- Rib in a drone's outer wing panel that passes bending from a thin tube running the whole panel to a thick stub tube, which ends just outboard of it.
- Datum: trailing edge at the rib; distances forward and up.
- Stub: 26 mm diameter, 160 mm forward, 7.5 mm up. Thin tube: 16 mm, 95 mm forward, 5.5 mm up.
- Section: chord 228 mm, 36 mm deep in all, skins 1 mm thick.
- A 14 × 8 mm keyed cable way passes at 124 mm forward, 6.5 mm up.
- Foam is poured later through a lance that runs 75 mm forward, 4.5 mm up; it must also fill the nose.
- Worst load: 700 N vertically between the tubes.
- Dry inside, up to 70 °C.
- 200 a year.

The 700 N crosses the rib between the two tubes, and the cable way sits right in that path. The rib is 32 mm high there, less 8.3 mm for the way. In 6 mm plywood that leaves 142 mm² and a mean shear of 4.9 MPa, which peaks at 1.5 times that, 7.4 MPa, in the strips above and below the way. In 3 mm the peak would be 14.8 MPa, and birch plywood takes about 10 MPa, so the rib is 6 mm thick. Bearing on the stub is 700 / (26 × 6) = 4.5 MPa, and on the thin tube 700 / (16 × 6) = 7.3 MPa.

A flat rib needs no tool: it is laser-cut from sheet. The outline lies 1.1 mm inside the wing's surface, leaving a glue line of 0.1 mm under the skins, and stops 18 mm from the trailing edge. The tube holes are 0.2 mm over size for glue.

An 8 mm hole lets the foam's lance through. A 16 mm hole ahead of the stub lets the foam run into the nose.

CAD program (build123d, mm):

```python
"""Stub rib."""

import math
from build123d import *

BOND = 0.1  # glue line under a formed shell
PARTING = 0.08  # each half shell stands so far off its parting plane
THICK_PLY = 6  # the rib's thickness
ROOT_X = 150
TIP_X = 1455
ROOT_CHORD, TIP_CHORD = 300, 156
CREST, HEIGHT_OVER, HEIGHT_UNDER = 0.32, 0.112, 0.048  # shares of the chord
SKIN = 1
WEDGE, EDGE = 62, 0.8  # the last 62 of every section are flat; half thickness of the trailing edge
WEDGE_HALF, WEDGE_DROOP = 8, 4.5  # degrees
MAIN, REAR, LEADS = (-160, 7.5), (-95, 5.5), (-124, 6.5)  # the two tubes and the cable way
MAIN_BORE = 26
REAR_D = 16
OUTER_RIBS = (800, 1320)
FOAM_WAY = (-75, 8)
BREAK_PLUG = (14, 8)


def chord(x):
    return ROOT_CHORD + (TIP_CHORD - ROOT_CHORD) * (x - ROOT_X) / (TIP_X - ROOT_X)


FOIL_POINTS = {0: 0, 0.15: 2, 0.3: 4.5, 0.45: 8, 0.6: 12.5, 0.75: 18, 0.9: 25, 1.1: 37, 1.3: 53, 1.5: 69, 1.75: 89, 2: 109}  # t: run of the spline


def foil_side(length, high, angle, wall=0):
    """One side of an aerofoil as (y, z), wall under the outside: a NACA four-digit nose, a fair curve, then the flat wedge."""
    crest, slope, side = length * (CREST - 1), math.tan(math.radians(angle)), math.copysign(1, high)

    def point(t):
        if t <= 1:
            s = 0.3 * t * t
            return Vector(-length + length * CREST * t * t, abs(high) * (2.969 * 0.3 ** 0.5 * t - 1.26 * s - 3.516 * s ** 2 + 2.843 * s ** 3 - 1.015 * s ** 4))
        t, run = t - 1, -WEDGE - crest
        return Vector(crest + run * t, abs(high) + (EDGE + WEDGE * slope - abs(high)) * t * t * (3 - 2 * t) + run * slope * t * t * (1 - t))

    points = []
    for t in FOIL_POINTS:
        along = (point(t + 0.0001) - point(t - 0.0001)).normalized()
        points.append(point(t) + Vector(along.Y, -along.X) * wall if t else Vector(-length + wall, 0))
    edge = EDGE - wall * math.hypot(1, slope)
    return [(p.X, side * p.Y) for p in points] + [(min(0, edge / slope), side * max(0, edge))]


def wing_side(x, side, wall=0):
    return foil_side(chord(x), chord(x) * (HEIGHT_OVER if side > 0 else -HEIGHT_UNDER), WEDGE_HALF + side * WEDGE_DROOP, wall)


def foil_edges(x, side):
    """The curve and the flat of one side, in the plane at x."""
    points = [Vector(x, y, z) for y, z in side]
    return [Edge.make_spline(points[:-1], parameters=list(FOIL_POINTS.values())[1 - len(points):]), Edge.make_line(points[-2], points[-1])]


def foil_wire(x, one, other, via=()):
    """The outline between two sides, closed at the nose and at the trailing edge."""
    ends = [one[-1], *via, other[-1]]
    joints = [(a, b) for a, b in [(one[0], other[0]), *zip(ends, ends[1:])] if math.dist(a, b) > 1e-6]
    return Wire(foil_edges(x, one) + foil_edges(x, other) + [Edge.make_line((x, *a), (x, *b)) for a, b in joints])


def cut_short(side, y, nose=0):
    """A side whose flat ends at y, without its first points."""
    (y0, z0), (y1, z1) = side[-2:]
    return side[nose:-1] + [(y, z0 + (z1 - z0) * (y - y0) / (y1 - y0))]


def core_wire(x, sides, wall=SKIN + BOND - PARTING, end=-18):
    """What fits between two skins; sides(side, wall) gives the aerofoil."""
    return foil_wire(x, *[cut_short(sides(side, wall), end, 3 * (wall > 1.5)) for side in (1, -1)])


def core_face(sides, wall=SKIN + BOND - PARTING, end=-18):
    """The same as a sketch in y and z."""
    with BuildSketch() as face:
        add(Plane.YZ.to_local_coords(Face(core_wire(0, sides, wall, max(end, 2 - WEDGE)))))
        if end < 2 - WEDGE:
            with Locations((end, 0)):
                Rectangle(400, 100, align=(Align.MAX, Align.CENTER), mode=Mode.INTERSECT)
    return face.sketch


def wing_at(x):
    return lambda side, wall=0: wing_side(x, side, wall)


def keyed(size, inset=0):
    """A plug's section: two corners at one end are cut off, so that it fits one way."""
    with BuildSketch() as section:
        Rectangle(size[0], size[1])
        chamfer(section.vertices().group_by(Axis.X)[-1], size[1] / 3)
        if inset:
            offset(amount=-inset, kind=Kind.INTERSECTION)
        fillet(section.vertices(), 0.8)
    return section.sketch


def plug_cutout(size):
    """A plug's seat, and the section of the cable way behind it."""
    with BuildSketch() as hole:
        with Locations(LEADS):
            add(keyed(size, -0.15))
    return hole.sketch


SPAR_HOLES = [(MAIN, MAIN_BORE + 0.2), (REAR, REAR_D + 0.2)]
OPENINGS = {"inner": ((-200, 8), 26), "boom": ((-196, 7.5), 18), "stub": ((-200, 7), 16), "hinge": ((-160, 6), 18), "servo": ((FOAM_WAY[0], 4.5), FOAM_WAY[1]),
            "outer": ((-130, 5), 14), "tail": ((FOAM_WAY[0], 0), FOAM_WAY[1])}  # in each rib, the hole that the foam runs through
LANCE_WAY = OPENINGS["servo"]
sides = wing_at(OUTER_RIBS[0] + THICK_PLY / 2)
thickness = THICK_PLY
holes = SPAR_HOLES + [LANCE_WAY, OPENINGS["stub"]]
cutouts = [plug_cutout(BREAK_PLUG)]
end = -18

with BuildPart() as part:
    with BuildSketch(Plane.YZ):
        add(core_face(sides, end=end))
        for spot, d in holes:
            with Locations(spot):
                Circle(d / 2, mode=Mode.SUBTRACT)
        for cutout in cutouts:
            add(cutout, mode=Mode.SUBTRACT)
    extrude(amount=thickness / 2, both=True)

result = part.part
```
